Between the chain housing of a lift platform and its planetary gear head stands this bell, enclosing a 65 mm jaw coupling that reaches from 2 to 92 mm beyond the housing flange's outer face, which is the datum. The flange is 102 mm across, with six M6 threads behind it on an 88 mm circle at 30 degrees and every 60 from there, and a 6 mm dowel on that circle at 0 degrees; the gear head's mounting face lies at 102 mm and has a 70 mm pilot 8 mm long and six 6.6 mm holes on a 104 mm circle, at 0 degrees and every 60. The bell carries 158 N m in use and 255 N m at peak, plus 8 kg of overhanging gear head and motor; build 60 a year.

The coupling fixes the inside and the two bolt circles fix the ends. What is left is how to reach the inner screws. I make the bell a spool: two 118 mm rims on a 76 mm neck. The foot's screws, and their key, pass through 11 mm holes in the top rim, which fit between the gear head's threads because the circles are 30 degrees apart.

It is turned from 6061 bar, both pilots in one chucking so that they run true to each other. A straight 70 mm bore takes the gear head's pilot and clears the coupling by 2.5 mm all round. The neck is then 3 mm thick, and at peak torque its shear is 255,000 / (2π × 36.5² × 3) = 10 MPa.

The foot recess is 3 mm deep and fits over the flange's rim. With about 8 kN in each M6 screw and friction of 0.15, the foot holds 6 × 8 × 0.15 × 44 = 317 N m, so the dowel in its 6.1 mm hole only sets the angle.

The model, in FreeCAD:

```python
"""Gear bell. A spool: the screws of its foot, and their driver, pass through the holes of its top.

The foot's rim lies on z = 0, 3 mm behind the housing flange's outer face, which is at z = 3; the gear head sits on top, at z = 105.
"""

import math
import FreeCAD as App
import Part
from FreeCAD import Vector

LEAD_IN = 0.5
CLEAR = {3: 3.4, 4: 4.5, 5: 5.5, 6: 6.6, 8: 9}
M6_BORE = 11
FLANGE_D = 102
FLANGE_PCD = 88
BELL_D, BELL_L, BELL_NECK, BELL_RECESS, BELL_GRIP, BELL_TOP = 118, 105, 76, 3, 13, 14
BELL_DOWEL_HOLE = 6.1
GEAR_PILOT = 70
GEAR_PCD = 104


def polar(radius, angle, about=(0, 0)):
    return about[0] + radius * math.cos(math.radians(angle)), about[1] + radius * math.sin(math.radians(angle))


def bolt_circle(across, count, start=0):
    return [polar(across / 2, start + 360 * k / count) for k in range(count)]


GEAR_SCREWS = bolt_circle(GEAR_PCD, 6)
BELL_SCREWS = bolt_circle(FLANGE_PCD, 6, 90)  # through bell and flange into the housing side
BELL_DOWEL = (FLANGE_PCD / 2, 0)  # their pilots centre bell and flange; one dowel, tight in the side and free in both, clocks them

foot = BELL_RECESS + BELL_GRIP
top = BELL_L - BELL_TOP
bell = Part.makeCylinder(BELL_D / 2, foot).multiFuse([
    Part.makeCylinder(BELL_NECK / 2, BELL_L),
    Part.makeCylinder(BELL_D / 2, BELL_TOP, Vector(0, 0, top)),
]).removeSplitter()
bell = bell.cut(Part.makeCylinder(GEAR_PILOT / 2, BELL_L))
bell = bell.cut(Part.makeCylinder(FLANGE_D / 2, BELL_RECESS)).removeSplitter()

solid = bell.Solids[0]
rims = [e for e in solid.Edges if min(abs(e.CenterOfMass.z), abs(e.CenterOfMass.z - BELL_L)) < 1e-4]
bell = solid.makeChamfer(LEAD_IN, rims)

holes = [Part.makeCylinder(BELL_DOWEL_HOLE / 2, BELL_GRIP, Vector(*BELL_DOWEL, BELL_RECESS))]
for x, y in BELL_SCREWS:
    holes.append(Part.makeCylinder(CLEAR[6] / 2, foot, Vector(x, y, 0)))
    holes.append(Part.makeCylinder(M6_BORE / 2, BELL_TOP, Vector(x, y, top)))
for x, y in GEAR_SCREWS:
    holes.append(Part.makeCylinder(6 / 2, BELL_TOP, Vector(x, y, top)))

result = bell.cut(holes)
Part.show(result)
```
